A robot's vacuum gripper needs the cup that seals on flat, hard, abrasive parts and lifts 0.75 kg, with the gripped face level, at 60 kPa below atmosphere, with a factor of 4 on the lip's nominal area. Taking the washer's lower face as datum, the lip may reach at most 13 mm below; the cup must take up 1.5 mm of height error, stay within a 30 mm patch and keep metal 1.5 mm off the part. On the axis, a holder spigot 10 mm across ends flush with the datum inside an 18 x 10.5 mm washer, and a hollow M6 screw comes up from the work side, its 7 mm shoulder locking on the spigot so that its head, 10 x 2.5 mm, stops 3.5 mm below the datum; the joint must be airtight, in dust, light oil and short spells from -20 to 60 °C, and 50,000 are needed a year.

Lifting 7.36 N four times over at 60 kPa takes 490 mm², so the lip is 25 mm across. Urethane rubber is chosen for wear, compression moulded between a cavity and a core that part at the rim's widest line, clear of the sealing edge.

The dish is 2 mm deep, which covers the height error. It ends in a flat floor 15 mm across, where the part comes to rest. The skirt thins to a 0.6 mm rim that follows the surface, and a 3 mm radius blends its root into the 17 mm boss.

The web above the screw head is the gasket. Moulded 4.2 mm thick for a 3.5 mm gap, it is squeezed by 17%. The 6 mm hole passes the thread and stretches over the shoulder. The pocket, 10 mm across and 4.8 mm deep, keeps the head 2.3 mm above the floor before tightening, and a 0.5 mm radius in its corner resists tearing. Total height is 11 mm.

CAD program (build123d, mm):

```python
"""Suction cup. Z runs up from the plane of the lip; the datum, the washer's lower face, is at Z = HEIGHT."""

from math import cos, radians, sin, tan
from build123d import *

HEIGHT = 11  # lip to the top face, which bears on the holder's spigot and washer
BOSS_D = 17
BOSS_ROUND = 2
LIP_D = 25
SKIRT_ANGLE = 38  # its back, against the plane of the lip
BLEND_R = 3  # into the boss
RIM_T = 0.6
RIM_LEAN = 20  # the rim leans in, so that its lower edge meets the work first
DISH_DEPTH = 2  # the lip's stroke
FLOOR_D = 15  # flat ring on which the work comes to rest
SHOULDER_L = 3.5  # 7 across, on the hollow M6 x 1 pad screw: head 10 x 2.5, 8 long under it
SPIGOT_L = 1.6  # 10 across, so it backs the rubber over the whole head
WASHER_T = 1.6  # ISO 7092 size 10, 18 x 10.5; it steadies the boss outside the spigot
CLAMP_GAP = SHOULDER_L + SPIGOT_L - WASHER_T  # from the head to the washer's face, with the screw home
HOLE_D = 6  # passes the thread and stretches over the shoulder
POCKET_D = 10  # takes the head
SQUEEZE = 0.7  # a sixth of the web
GRIP = CLAMP_GAP + SQUEEZE  # the web as moulded
POCKET_ROUND = 0.5  # against tearing
LEAD_IN = 0.3  # rounds at the lower mouths of pocket and hole
RIM_Z = RIM_T * cos(radians(RIM_LEAN))  # the widest line
SEAL_D = LIP_D - 2 * RIM_T * sin(radians(RIM_LEAN))
SKIRT_TOP = RIM_Z + (LIP_D - BOSS_D) / 2 * tan(radians(SKIRT_ANGLE))
SEAT_Z = HEIGHT - GRIP


def ring(builder, d, z):
    """The round edge of that diameter at that height."""
    circles = builder.edges().filter_by(GeomType.CIRCLE)
    return [e for e in circles if abs(2 * e.radius - d) < 0.01 and abs(e.arc_center.Z - z) < 0.01]


with BuildPart() as cup:
    # Dish, rim, skirt and boss
    with BuildSketch(Plane.XZ):
        Polygon(
            (0, DISH_DEPTH),
            (FLOOR_D / 2, DISH_DEPTH),
            (SEAL_D / 2, 0),
            (LIP_D / 2, RIM_Z),
            (BOSS_D / 2, SKIRT_TOP),
            (BOSS_D / 2, HEIGHT),
            (0, HEIGHT),
            align=None,
        )
    revolve(axis=Axis.Z)
    fillet(ring(cup, BOSS_D, HEIGHT), BOSS_ROUND)
    fillet(ring(cup, BOSS_D, SKIRT_TOP), BLEND_R)

    # Hole and pocket for the screw, from the floor of the dish
    with Locations(Plane(origin=(0, 0, DISH_DEPTH), z_dir=(0, 0, -1))):
        CounterBoreHole(HOLE_D / 2, POCKET_D / 2, SEAT_Z - DISH_DEPTH)
    fillet(ring(cup, POCKET_D, SEAT_Z), POCKET_ROUND)
    fillet(ring(cup, POCKET_D, DISH_DEPTH) + ring(cup, HOLE_D, SEAT_Z), LEAD_IN)

result = cup.part
```
